Two wheels, one above and one below, grip a table tennis ball and throw it. This is the gripping part of a wheel; 16,000 a year are needed.

- Ball: 40.0 to 40.6 mm, 2.7 g. Wheel axes are 45 mm above and below its path.
- The ball should leave at 15 m/s or more, with a grip of 15 to 25 N and no damage to it.
- Hub: glass-filled nylon, rim 40 across, 12 wide and 2 thick, on a 2 mm central web with twelve 3 mm holes at 15.2 radius. The boss is 9.4 across.
- Casing: 27.5 from the axis; sideways, 10 from the wheel's middle on the motor side and 15.5 on the other.
- Speed up to 15,000 rpm. It must stay on the hub and clear of the casing.

Grip decides the ball's speed here, so the tread should be soft and high in friction: natural rubber at 40 Shore A, moulded and cured directly on the primed hub.

An outside diameter of 52 leaves 90 - 52 = 38 mm between the wheels. A 40 mm ball is squeezed by 1 mm on each side, over 19 mm of travel. With 6 mm of rubber under the tread, that should give 16 to 24 N, to be confirmed by test.

At full speed the tread pulls off the rim with about 0.4 MPa. The rubber therefore doesn't rely on its bond alone: it wraps the rim's edges, runs inward to 13 mm radius and joins through the web's holes.

It is 14 wide, 1 mm beyond the rim on each side, with 1 mm rounded shoulders. At rest it clears the casing by 1.5 mm round the tread and 3 mm on the motor side.

CAD program (FreeCAD, mm):

```python
"""Tyre. Cured on the primed hub."""

import FreeCAD as App
import Part
from FreeCAD import Vector

TYRE_D, TYRE_W, TYRE_BORE = 52, 14, 26  # the gap between two tyres is 38; 6 deep in 40 Shore A, they squeeze a ball with 16 to 24 N
HUB_D, HUB_W, HUB_WALL, KEY_D, KEY_R, KEYS = 40, 12, 2, 3, 15.2, 12  # the rim holds the tyre's shoulders in at speed; the rubber closes round it through the key holes


def turned(*corners):
    """A profile in (r, z), turned about z."""
    points = [Vector(r, 0, z) for r, z in corners]
    profile = Part.Face(Part.makePolygon(points + points[:1]))
    return profile.revolve(Vector(0, 0, 0), Vector(0, 0, 1), 360)


def make_wheel_hub():
    """The hub's rim and web, as far as the rubber touches them."""
    rim, half, web = HUB_D / 2, HUB_W / 2, HUB_WALL / 2
    hub = turned((0, -web), (rim - HUB_WALL, -web), (rim - HUB_WALL + 0.1, -half), (rim - 0.1, -half), (rim, -web),
                 (rim - 0.1, half), (rim - HUB_WALL + 0.1, half), (rim - HUB_WALL, web), (0, web))
    key = Part.makeCylinder(KEY_D / 2, HUB_W, Vector(KEY_R, 0, -half))
    return hub.cut([key.rotated(Vector(0, 0, 0), Vector(0, 0, 1), i * 360 / KEYS) for i in range(KEYS)])


def tyre_ring():
    half = TYRE_W / 2
    ring = turned((TYRE_BORE / 2, 3 - half), (HUB_D / 2 - HUB_WALL, -half), (TYRE_D / 2, -half),
                  (TYRE_D / 2, half), (HUB_D / 2 - HUB_WALL, half), (TYRE_BORE / 2, half - 3))
    shoulders = [e for e in ring.Edges if isinstance(e.Curve, Part.Circle) and abs(e.Curve.Radius - TYRE_D / 2) < 1e-6]
    return ring.makeFillet(1, shoulders)


tyre = tyre_ring().cut(make_wheel_hub())

result = tyre
Part.show(result)
```
